Design the 5 L tank of a spraying drone. Datum: ground level under the drone's centre, x forward, z up.

- **Hanging:** four M4 screws from above at x = ±79, y = ±81, z = 299, leaning 16.5° inward at the top. The brackets are 11 mm wide.
- **Legs:** at x = ±79 and z = 300 their inner faces are 112 mm from the centreline; they spread below.
- **On top:** a battery tray at z = 307, M4 at x = -18 and 10, y = ±50. Two battery plugs hang to z = 302 near x = -70, up to 37 mm from the centreline.
- **Behind:** a vertical face for a spray bar, two M4 at y = ±12, z = 272.5.
- **Below:** a pump on four M4 at 32 x 48 mm.
- **Filler:** 30 mm mouth for a strainer with a flared 32 mm rim, sunk flush; the 48 mm cap clear of the body's edge at x = 139.
- **Outlet:** at the lowest point, 30 mm mouth, no part of the tank below z = 140.

It carries 5 kg of liquid and 2.1 kg of battery, doubled on landing. Pesticides, sun, visible level. 300 a year.

A closed, odd-shaped vessel at 300 a year points to rotational moulding. Its two-part mould is cheap beside a blow mould. Natural HDPE resists the usual spray liquids and lets the level show through. It must be a UV-stabilised grade, as plain HDPE turns brittle in the sun. The process wants an even wall and soft corners: 2.5 mm and mostly 8 mm radii.

The body is 247 mm long and 204 mm wide, with shallow side panels to 218 mm between the legs. Below the belt it slopes to a keel 60 mm wide, where the outlet sits, so little liquid is stranded. The pump goes on one of these slopes.

A nose carries the filler to x = 171, which puts the cap's edge 8 mm outside the body. Both necks are moulded with a coarse 42 x 4 mm thread and cut open afterwards.

Fourteen brass inserts are set hot in blind pockets formed by loose pins, so no screw can leak. Scalloped recesses give the brackets flat seats, square to the slanted screws. Capacity is estimated at 5.06 L to the brim, to be confirmed by filling.

The model, in FreeCAD:

```python
"""Tank."""

import math
import FreeCAD as App
import Part
from FreeCAD import Vector

SPLAY = 16.5
LEG_X = 79
SKID_Y = 204.5
FOAM_D = 33
SKID_Z = FOAM_D / 2
CLAMP_AT = 310
CLAMP_H = 8
TAB_HOLE = 38
TANK_WALL, TANK_ROUND, TANK_TOP, TANK_PARTING, TANK_BELT, TANK_KEEL = 2.5, 8, 307, 246, 224, 167
TANK_FRONT, TANK_REAR, TANK_HALF, TANK_HALF_TOP = 127, -120, 102, 93
KEEL_FRONT, KEEL_REAR, KEEL_HALF, REAR_BELT = 70, -78, 30, 236
CORNER_REAR, CORNER_FRONT = [(-64, 163), (-149, 245)], [(61, 163), (153, 233)]  # funnel facets, seen along a diagonal
TANK_PLAN = [(TANK_FRONT, 40), (122, 84), (96, 110), (-89, 110), (TANK_REAR, 80)]
CHANNEL_HALF, CHANNEL_FLOOR, CHANNEL_END = 40, 300, 102
NOSE_X, NOSE_R, NOSE_ROOT, NOSE_TIP, NOSE_TOP, NOSE_FLARE = 171, 36, 250, 290, 306, 3
PANEL_DRAFT, PANELS = 0.7, [(-30, 42, 101, 283), (-38, 36, 109, 261)]  # from x, to x, out to y, up to z
NECK_CORE, NECK_MOUTH, NECK_H, NECK_EDGE, SUMP_X = 39, 30, 13, 0.5, 25
NECK_D, NECK_PITCH, NECK_TURNS, THREAD_START, THREAD_CREST, THREAD_ANGLE = 42, 4, 2, 2.5, 1.3, 30  # a coarse moulded thread
STRAINER_SEAT = 1.2  # its flared rim lies in a countersink of the neck, so that the gasket seals outside it
INSERT_D = 5.6
POCKET_L = 9.2
POCKET_END = 1.5
BOSS_ROOT = 0.8
TRAY_HOLES = [(x, y) for x in (-18, 10) for y in (-50, 50)]  # for the tray and straps that come with the battery
SLOPE = math.degrees(math.atan2(TANK_BELT - TANK_KEEL, TANK_HALF - KEEL_HALF))
PUMP_X = 0
PUMP_UP = 46
PUMP_HOLES = [(x, y) for x in (-58, -26) for y in (-24, 24)]
BAR_Z = 244
BAR_SCREW = (12, 28.5)

X, Y, Z = Vector(1, 0, 0), Vector(0, 1, 0), Vector(0, 0, 1)


def pos(x, y, z=0):
    return App.Placement(Vector(x, y, z), App.Rotation())


def rot(axis, angle):
    return App.Placement(Vector(), App.Rotation(axis, angle))


def put(place, shape):
    """A copy of shape at place."""
    return shape.transformed(place.toMatrix())


PLANE_XY, PLANE_XZ, PLANE_YZ = pos(0, 0), rot(X, 90), rot(Vector(1, 1, 1), 120)


def turned(*points, corner=None, radius=0):
    """The half section (radius, z) of a round piece; its square corner may be rounded."""
    outline = [Vector(r, 0, z) for r, z in points]
    if corner is None:
        return Part.Face(Part.makePolygon(outline + outline[:1]))
    k = points.index(corner)
    tip = outline[k]
    start = tip + (outline[k - 1] - tip).normalize() * radius
    end = tip + (outline[(k + 1) % len(outline)] - tip).normalize() * radius
    centre = start + end - tip
    middle = centre + (tip - centre).normalize() * radius
    lines = Part.makePolygon([end] + outline[k + 1:] + outline[:k] + [start])
    return Part.Face(Part.Wire(lines.Edges + [Part.Arc(start, middle, end).toShape()]))


def hole(place, d, depth, lead_in=0.0):
    """A flat-bottomed hole below place, with a chamfered mouth."""
    r = d / 2
    mouth = [(r + lead_in, 0), (r, -lead_in)] if lead_in else [(r, 0)]
    return put(place, turned((0, 0), *mouth, (r, -depth), (0, -depth)).revolve(Vector(), Z, 360))


FEET = [rot(Z, turn) * pos(x, -SKID_Y, SKID_Z) * rot(X, -SPLAY) for turn in (0, 180) for x in (-LEG_X, LEG_X)]
TANK_SEATS = [foot * pos(0, TAB_HOLE, CLAMP_AT - CLAMP_H / 2) for foot in FEET]
PUMP = pos(PUMP_X, KEEL_HALF, TANK_KEEL) * rot(X, 180 + SLOPE) * pos(0, -PUMP_UP, 0)
NECKS = [pos(NOSE_X, 0, NOSE_TOP), pos(SUMP_X, 0, TANK_KEEL) * rot(Y, 180)]
INSERTS = [*TANK_SEATS, *(pos(x, y, TANK_TOP) for x, y in TRAY_HOLES), *(PUMP * pos(x, y) for x, y in PUMP_HOLES),
           *(pos(TANK_REAR, y, BAR_Z + BAR_SCREW[1]) * rot(Y, -90) for y in (-BAR_SCREW[0], BAR_SCREW[0]))]


def both_sides(points, axis):
    """A half outline, closed by its mirror image in the coordinate axis."""
    return points + [tuple(-v if k == axis else v for k, v in enumerate(p)) for p in reversed(points)]


def rounded_block(views, radius, grow):
    """What lies within all the views (plane, sketch), its edges rounded to radius and its faces moved out by grow."""
    block = None
    for plane, sketch in views:
        inset = sketch.makeOffset2D(-radius, join=2)
        prism = put(plane, inset.translated(Vector(0, 0, -400)).extrude(Vector(0, 0, 800)))
        block = block.common(prism) if block else prism
    return block.Solids[0].makeOffsetShape(radius + grow, 1e-4, inter=True, join=0)


def rounded_box(low, high, radius, grow):
    """A box between two corners, its edges rounded to radius and its faces moved out by grow."""
    size = [b - a + 2 * grow for a, b in zip(low, high)]
    box = Part.makeBox(*size, Vector(*low) - Vector(grow, grow, grow))
    return box.makeFillet(radius + grow, box.Edges)


def view(*points):
    outline = [Vector(u, v, 0) for u, v in points]
    return Part.Face(Part.makePolygon(outline + outline[:1]))


def window(u0, u1, v0, v1):
    return view((u0, v0), (u1, v0), (u1, v1), (u0, v1))


def thread_turns(outer, width, start, turns):
    """Single turns of a neck's ridge, width wide at the diameter outer."""
    r, root = outer / 2, NECK_CORE / 2 - 0.2
    foot = width / 2 + (r - root) * math.tan(math.radians(THREAD_ANGLE / 2))
    path = Part.Wire(Part.makeHelix(NECK_PITCH, NECK_PITCH, r).Edges)
    section = turned((root, -foot), (r, -width / 2), (r, width / 2), (root, foot)).OuterWire
    turn = path.makePipeShell([section], True, True)
    return [put(pos(0, 0, start + k * NECK_PITCH), turn) for k in range(turns)]


def neck_form(wall):
    """A neck from the tank's face, without its thread; its end is closed as moulded."""
    r, top = NECK_CORE / 2 - wall, NECK_H - wall
    section = turned((0, -2 * TANK_WALL), (NECK_D / 2, -2 * TANK_WALL), (NECK_D / 2, -wall), (r, -wall), (r, top), (0, top),
                     corner=(r, -wall) if wall else (r, top), radius=wall or NECK_EDGE)
    return section.revolve(Vector(), Z, 360)


def insert_room(wall):
    """The pocket of an insert, or the boss that the wall forms round it: the melt fills its root, and thins over its edge."""
    r, end = INSERT_D / 2 + wall, -POCKET_L - wall
    root = [(r + BOSS_ROOT + 1, 1), (r + BOSS_ROOT + 1, 1 - wall), (r, -wall - BOSS_ROOT)] if wall else [(r, 1)]
    section = turned((0, 1), *root, (r, end), (0, end), corner=(r, end), radius=POCKET_END + 1.4 * wall)
    return section.revolve(Vector(), Z, 360)


def tank_form(wall):
    """The tank's outside (wall 0), or the room within that wall."""
    rise = math.tan(math.radians(SLOPE))
    corners = view(*CORNER_FRONT, (CORNER_FRONT[1][0] + 20, 400), (CORNER_REAR[1][0] - 20, 400), *reversed(CORNER_REAR))
    nose_sides = Part.makePolygon([Vector(x, y, 0) for x, y in both_sides(
        [(NOSE_X, NOSE_R), (TANK_FRONT + NOSE_FLARE, NOSE_R), (TANK_FRONT + NOSE_FLARE - 12, NOSE_R + 12), (100, NOSE_R + 12)], 1)])
    nose_arc = Part.Arc(Vector(NOSE_X, -NOSE_R, 0), Vector(NOSE_X + NOSE_R, 0, 0), Vector(NOSE_X, NOSE_R, 0)).toShape()
    nose_plan = Part.Face(Part.Wire(nose_sides.Edges + [nose_arc]))

    tank = rounded_block([(PLANE_XY, view(*both_sides(TANK_PLAN, 1))),
                          (PLANE_XZ, view((KEEL_REAR, TANK_KEEL), (KEEL_FRONT, TANK_KEEL), (TANK_FRONT + 3, TANK_BELT), (TANK_FRONT + 3, TANK_TOP),
                                          (TANK_REAR - 3, TANK_TOP), (TANK_REAR - 3, REAR_BELT))),
                          (PLANE_YZ, view(*both_sides([(KEEL_HALF, TANK_KEEL), (TANK_HALF, TANK_BELT), (TANK_HALF, TANK_PARTING), (TANK_HALF_TOP, TANK_TOP)], 0))),
                          *((rot(Z, turn) * PLANE_XZ, corners) for turn in (-45, 45))],
                         TANK_ROUND, -wall)
    nose = rounded_block([(PLANE_XY, nose_plan),
                          (PLANE_XZ, view((105, NOSE_ROOT), (NOSE_X + NOSE_R + 5, NOSE_TIP), (NOSE_X + NOSE_R + 5, NOSE_TOP), (105, NOSE_TOP)))],
                         6, -wall)
    tank = tank.fuse(nose).removeSplitter()
    for x0, x1, out, top in PANELS:
        foot, flare = TANK_BELT + 3 + abs(out - TANK_HALF) * rise, 14 * PANEL_DRAFT
        plan = view(*both_sides([(x1 + flare, out - 14), (x1 - flare, out + 14), (x0 + flare, out + 14), (x0 - flare, out - 14)], 1))
        end = view(*both_sides([(out - 14, foot - 10 * rise), (out, foot + 4 * rise), (out, top), (out - 14, top + flare)], 0))
        tank = tank.fuse(rounded_block([(PLANE_XY, plan), (PLANE_YZ, end)], 5, -wall)).removeSplitter()
    channel = rounded_block([(PLANE_XY, window(TANK_REAR - 30, CHANNEL_END, -CHANNEL_HALF - 20, CHANNEL_HALF + 20)),
                             (PLANE_YZ, view(*both_sides([(CHANNEL_HALF - 4, CHANNEL_FLOOR), (CHANNEL_HALF + 16, CHANNEL_FLOOR + 30)], 0)))],
                            6, wall)
    tank = tank.cut(channel).removeSplitter()
    notch = rounded_box((-13, -30, 0), (13, 13, 30), 5, wall)
    for scallop in (App.Placement(), pos(0, -10, 0) * rot(X, 50)):
        tank = tank.cut([put(seat * scallop, notch) for seat in TANK_SEATS]).removeSplitter()
    neck = neck_form(wall)
    tank = tank.fuse([put(place, neck) for place in NECKS]).removeSplitter()
    room = insert_room(wall)
    return tank.cut([put(place, room) for place in INSERTS]).removeSplitter()


tank = tank_form(0).cut(tank_form(TANK_WALL))
tank = tank.cut([hole(place * pos(0, 0, NECK_H), NECK_MOUTH, TANK_WALL + 1, sunk) for place, sunk in zip(NECKS, (STRAINER_SEAT, 0))])
tank = tank.removeSplitter()

# A loose ring in the mould forms each neck's thread, and is screwed off.
for place in NECKS:
    for turn in thread_turns(NECK_D, THREAD_CREST, THREAD_START, NECK_TURNS):
        tank = tank.fuse(put(place, turn))

result = tank
Part.show(result)
```
